This stub axle carries one end of a small camera cradle and turns it, driven by a toothed-belt pulley; one goes into each of 30 robots a year. Everything is measured outward from the cradle's ear, which is 3 mm thick with an 8 mm hole and three 3.4 mm holes on a 20 mm circle. A ball bearing, 8 x 22 x 7 mm, has its inner ring from 6 to 13 mm. A spacer follows up to 15 mm, then a pulley 16 mm long with an 8 mm bore and an M4 set screw 3.5 mm from its near end. Torque peaks at 1.4 N·m, with a belt pull of 73 N at 26.5 mm. The stub also sets where the cradle sits sideways. The air may be damp.

All functions lie on one axis, so it is a turned part. Stainless 304 needs no coating that would spoil the bearing's fit.

A pilot, 7.97 mm across and 2.5 mm long, centres it in the ear. The flange, 28 mm across and 4 mm thick, has three M3 threads for screws from inside the ear; the pilot stays shorter than the ear is thick, so it doesn't stand out inside.

An 11 mm shoulder ends at 6 mm. It touches only the bearing's inner ring, and stops the cradle from moving outward. The pulley, pushed against the spacer before its set screw is tightened, stops it from moving inward.

From there a 7.99 mm journal runs to 31 mm, flush with the pulley's end. The belt pulls 17 mm outside the bearing's middle: 73 × 17 = 1.24 N·m, and 32 × 1,240 / (π × 8³) = 25 MPa in bending. The torque adds 16 × 1,400 / (π × 8³) = 14 MPa of shear. Together that is √(25² + 3 × 14²) = 35 MPa, and 304 yields at about 200 MPa.

A flat 0.5 mm deep starts at 15 mm, under the pulley alone. The set screw bears on it and can't slip round.

CAD program (CadQuery, mm):

```python
"""Drive stub."""

import cadquery as cq

CRADLE_X = 98
CHEEK_X = 104
STUB_PCD = 20
STUB_PILOT = 8
STUB_HEAD = [(-2.5, STUB_PILOT - 0.03), (0, 28), (4, 11)]
DRIVE_STUB_OUT = STUB_HEAD + [(CHEEK_X - CRADLE_X, 7.99), 31]
STUB_FLAT = (15, 3.5)  # starts at z, from the axis


def stub(steps, edge=0.3):
    """Pilot, flange, collar and shaft, with a lead-in on each outer edge."""
    (pilot_z, pilot_d), (flange_z, flange_d), (collar_z, collar_d), (shaft_z, shaft_d), end = steps
    pilot = (
        cq.Workplane("XY", origin=(0, 0, pilot_z))
        .circle(pilot_d / 2)
        .extrude(flange_z - pilot_z)
        .edges("<Z")
        .chamfer(edge)
    )
    flange = (
        cq.Workplane("XY", origin=(0, 0, flange_z))
        .circle(flange_d / 2)
        .extrude(collar_z - flange_z)
        .edges("%CIRCLE")
        .chamfer(edge)
    )
    collar = (
        cq.Workplane("XY", origin=(0, 0, collar_z))
        .circle(collar_d / 2)
        .extrude(shaft_z - collar_z)
        .edges(">Z")
        .chamfer(edge)
    )
    shaft = (
        cq.Workplane("XY", origin=(0, 0, shaft_z))
        .circle(shaft_d / 2)
        .extrude(end - shaft_z)
        .edges(">Z")
        .chamfer(edge)
    )
    holes = cq.Workplane("XY").polarArray(STUB_PCD / 2, 90, 360, 3).circle(1.5).extrude(10)
    return flange.union(pilot).union(collar).union(shaft).cut(holes)


# for the pulley's set screw
flat = cq.Workplane("XY").box(5, 10, 20, centered=(False, True, False)).translate((STUB_FLAT[1], 0, STUB_FLAT[0]))

result = stub(DRIVE_STUB_OUT).cut(flat)
```
